This beam ties the two arm corners together at one end of a spraying drone; 4,000 are needed a year. Measure from the middle of the upright face on which the corners' tongues bear. Each tongue is 14 mm thick and about 31 mm high, and starts 62 mm to the side. Its M6 screws lie at 69, 89 and 109 mm, 8 mm above and below the middle, and its 5 mm pins at 69 and 109 mm on the middle line. The corners' bodies leave 237 mm between them.

An electronics tray meets the beam 20 mm below the middle, with M3 screws 15 and 45 mm to each side. A cover and, at one end only, a battery socket sit 20 mm above, with M3 screws at 60 and 31 mm. The cover's screws lie 13 mm in front of the face, the other M3 screws 11 mm. Full thrust bends the beam upright with 146 N m, outdoors among farm chemicals.

The tongues need a flat face to bear on and an open side to enter by, so I use a channel, 40 mm high, 25 mm deep and 3 mm thick. Its height puts the tray and the cover directly on its flanges, without brackets.

The section modulus is about 2,900 mm³ where a flange is drilled. The 146 N m therefore gives about 50 MPa, well below the yield of 6061-T6.

It is sawn to 234 mm, which leaves 1.5 mm at each corner body. A jig sets the 6.4 mm holes for the M6 screws and the close 5 mm holes for the pins, so the pins, not the screws, align the arms. The 3 mm flanges hold six pitches of M3 thread. Both ends of the aircraft use the same piece, so one beam has two spare socket holes. Anodising protects it from spray.

The model, in build123d:

```python
"""Cross beam. A channel that opens toward nose or tail, here -y. The middle of the face on which the tongues bear is at (0, 20, 591)"""

from math import radians, tan
from build123d import *

SEAT = 20  # y of the face on which the tongues bear
CROSS_Z, CROSS_H, CROSS_W, CROSS_WALL, CROSS_HALF = 591, 40, 25, 3, 117
CROSS_TOP = CROSS_Z + CROSS_H / 2
CROSS_HOLE_Y = 9
TONGUE_SCREWS = [(x, CROSS_Z + z) for x in (69, 89, 109) for z in (-8, 8)]  # M6 at 7.5 kN: friction holds 150 N m and the pins 200 more, and full thrust asks 146
TONGUE_PINS = [(x, CROSS_Z) for x in (69, 109)]
TONGUE_PIN_D = 5
TRAY_Z = CROSS_Z - CROSS_H / 2  # its upper face
TRAY_SCREWS = [(x, CROSS_HOLE_Y) for x in (-45, -15, 15, 45)]
LID_BEAM_SCREWS = [(x, CROSS_HOLE_Y - 2) for x in (-60, 60)]
SOCKET_SCREW_X = 31
Y = Vector(0, 1, 0)
Z = Vector(0, 0, 1)
ON_BASE = (Align.CENTER, Align.CENTER, Align.MIN)
CUT = Mode.SUBTRACT


def slope(angle):
    return tan(radians(angle))


def outline(corners, plane=Plane.XY):
    """A sketch through corners (u, v) or (u, v, radius)."""
    points = [c[:2] for c in corners]
    clockwise = sum(a[0] * b[1] - b[0] * a[1] for a, b in zip(points, points[1:] + points[:1])) < 0
    with BuildSketch(plane) as sketch:
        Polygon(*(points[::-1] if clockwise else points), align=None)
        for u, v, radius in (c for c in corners if len(c) == 3):
            fillet(sketch.vertices().sort_by_distance((u, v, 0))[0], radius)
    return sketch.sketch


def oblong(u, v, radius=0):
    return [(a, b, radius) if radius else (a, b) for a, b in ((u[0], v[0]), (u[1], v[0]), (u[1], v[1]), (u[0], v[1]))]


def both(half):
    return (-half, half)


def prism(corners, plane, span, mode=Mode.ADD):
    extrude(outline(corners, plane.offset(span[0])), span[1] - span[0], dir=plane.z_dir, mode=mode)


def block(x, y, z, radius=0, mode=Mode.ADD):
    prism(oblong(x, y, radius), Plane.XY, z, mode)


def peg(at, along, d, length, draft=0, mode=Mode.ADD):
    """A round boss, d across at its start; it narrows by the draft."""
    with Locations(Plane(at, z_dir=along).location):
        if draft:
            Cone(d / 2, d / 2 - length * slope(draft), length, align=ON_BASE, mode=mode)
        else:
            Cylinder(d / 2, length, align=ON_BASE, mode=mode)


def hole(at, along, d, depth, draft=0):
    peg(at, along, d, depth, draft, CUT)


def paired(points):
    return [(side * x, y, z) for x, y, z in points for side in (1, -1)]


CROSS_TOP_HOLES = LID_BEAM_SCREWS + [(x, CROSS_HOLE_Y) for x in both(SOCKET_SCREW_X)]
TONGUE_HOLES = ((TONGUE_SCREWS, 6.4), (TONGUE_PINS, TONGUE_PIN_D))

back = SEAT + CROSS_WALL
with BuildPart() as beam:
    block(both(CROSS_HALF), (back - CROSS_W, back), (TRAY_Z, CROSS_TOP))
    block(both(CROSS_HALF), (back - CROSS_W, SEAT), (TRAY_Z + CROSS_WALL, CROSS_TOP - CROSS_WALL), mode=CUT)
    for places, d in TONGUE_HOLES:
        for at in paired([(x, back, z) for x, z in places]):
            hole(at, -Y, d, CROSS_WALL)
    for x, y in TRAY_SCREWS:
        hole((x, y, TRAY_Z), Z, 3, CROSS_WALL)
    for x, y in CROSS_TOP_HOLES:
        hole((x, y, CROSS_TOP), -Z, 3, CROSS_WALL)

result = beam.part
```
